Closes a small plastic fibre cassette from above after its harness is coiled and before testing. Datum: cassette mid-width (x), its front edge (y), underside of the tray that carries it (z); mm.

- Cassette rim: z 11.8, outline x ±42.2, from a raised frame ending at y 12.5 to the rear at y 188, corner radius 2.5.
- Side walls: inner faces x ±41.0. At y 22, 73, 124 and 175 each has a notch 6.4 wide, open below, whose upper edge is at z 5.9. The cassette floor is at z 4.2.
- A hollow fibre drum at y 98 ends at the rim, inner radius 29.
- An MPO adapter 15.2 wide starts at y 176.5 and stands as high as the finished cassette.
- The next tray passes at z 13.5. Over the top tray there is the chassis cover instead, its underside at z 13.2.
- No load from plugs; it keeps dust and fingers off the fibres and goes on without tools.
- 48,000 a year.

With 1.7 between the rim and the next tray, a flat 1.0 skin leaves 0.7 free. Under the chassis cover there is 1.4, which leaves 0.4. It follows the cassette's outline and starts 0.2 behind the raised frame. The rear is notched 15.5 wide round the MPO adapter, which is as high as the closed cassette.

Eight hooks at the given notches hold it. Each leg is 6 wide and about 1.1 thick and hangs inside the wall. Its barb reaches 0.6 past the wall's inner face and catches under the notch edge with 0.1 of play. A chamfer at the foot leads it in.

The lid is moulded in ABS like the cassette, so both grow alike with heat. The skin is open above each barb, which lets the mould's upper half form the catching face without a slide.

A ring of 28.85 radius, 1.5 deep, enters the hollow drum and centres the lid with 0.15 of play.

The model, in FreeCAD:

```python
"""Cassette lid. It lies on the rim behind the frame"""

import math

import FreeCAD as App
import Part
from FreeCAD import Vector

BAY = 97
DRAFT = 0.5
GUIDE_W = 12
CASE_X, CASE_L = (BAY - GUIDE_W) / 2 - 0.3, 188  # half the width of the cassette, and its length
CASE_Z, WALL, SKIN, CASE_CORNER = (3, 11.8), 1.2, 1, 2.5  # underside and rim of the body; sides and floor; lid and frame
CASE_FLOOR, CASE_TOP = CASE_Z[0] + WALL, CASE_Z[1] + SKIN
FRAME_L = 12.5
DRUM_Y = 98
DRUM_R = (29, 30.2)
HOOKS_Y, LEG_W, LEG_T, CATCH_Z, CATCH = (22, 73, 124, 175), 6, 1.1, 5.8, 0.6  # snap hooks of the lid
MPO_BODY = (15.2, 26, 9.8)
MPO_FLANGE = (25, 3)
MPO_Y = CASE_L + MPO_FLANGE[1] / 2


def drafted_block(width, length, depth, top):
    """A block that hangs down from the middle of its top face and narrows by the draft."""
    x, y, inset = width / 2, length / 2, depth * math.tan(math.radians(DRAFT))
    block = Part.makeWedge(-x, 0, -y, inset - y, inset - x, x, depth, y, y - inset, x - inset)
    block.Placement = App.Placement(top, App.Rotation(Vector(1, 0, 0), -90))
    return block


def case_outline(front):
    """The lid's plate, with round corners at the rear."""
    plate = Part.makeBox(2 * CASE_X, CASE_L - front, SKIN, Vector(-CASE_X, front, under))
    corners = [e for e in plate.Edges if all(abs(v.Y - CASE_L) < 1e-6 for v in e.Vertexes) and e.BoundBox.ZLength > SKIN / 2
               and e.BoundBox.XLength < SKIN / 2]
    return plate.makeFillet(CASE_CORNER, corners)


def mpo_notch():
    """The MPO adapter is as high as the cassette, and lies in a notch of its floor and lid."""
    front = MPO_Y - MPO_BODY[1] / 2 - 0.2
    width = MPO_BODY[0] + 0.3
    return Part.makeBox(width, CASE_L + 1 - front, SKIN, Vector(-width / 2, front, under))


def hook_windows():
    """The notches in the lid's edges, down to the barbs."""
    return [
        drafted_block(2 * WALL + 0.5, LEG_W + 0.6, CASE_TOP - CATCH_Z, Vector(s * CASE_X, y, CASE_TOP))
        for s in (-1, 1)
        for y in HOOKS_Y
    ]


under, barb, foot = CASE_Z[1], CASE_X - WALL + CATCH, CASE_FLOOR + 0.2
leg = CASE_X - WALL - 0.2 - LEG_T

hooks = []
for y in HOOKS_Y:
    hook = drafted_block(barb - leg, LEG_W, under - foot, Vector((leg + barb) / 2, y, under))
    tip = max(hook.Edges, key=lambda e: e.CenterOfMass.x - e.CenterOfMass.z)  # lower outer edge
    hook = hook.makeChamfer(0.8, [tip])
    hooks += [hook, hook.mirror(Vector(0, 0, 0), Vector(1, 0, 0))]

spigot = Part.makeCylinder(DRUM_R[0] - 0.15, 1.5, Vector(0, DRUM_Y, under - 1.5)).cut(  # spigot in the drum
    Part.makeCylinder(DRUM_R[0] - 1.15, 1.5, Vector(0, DRUM_Y, under - 1.5))
)

result = (
    case_outline(FRAME_L + 0.2)
    .cut(mpo_notch())
    .multiFuse(hooks)
    .cut(hook_windows())
    .fuse(spigot)
    .removeSplitter()
)
Part.show(result)
```
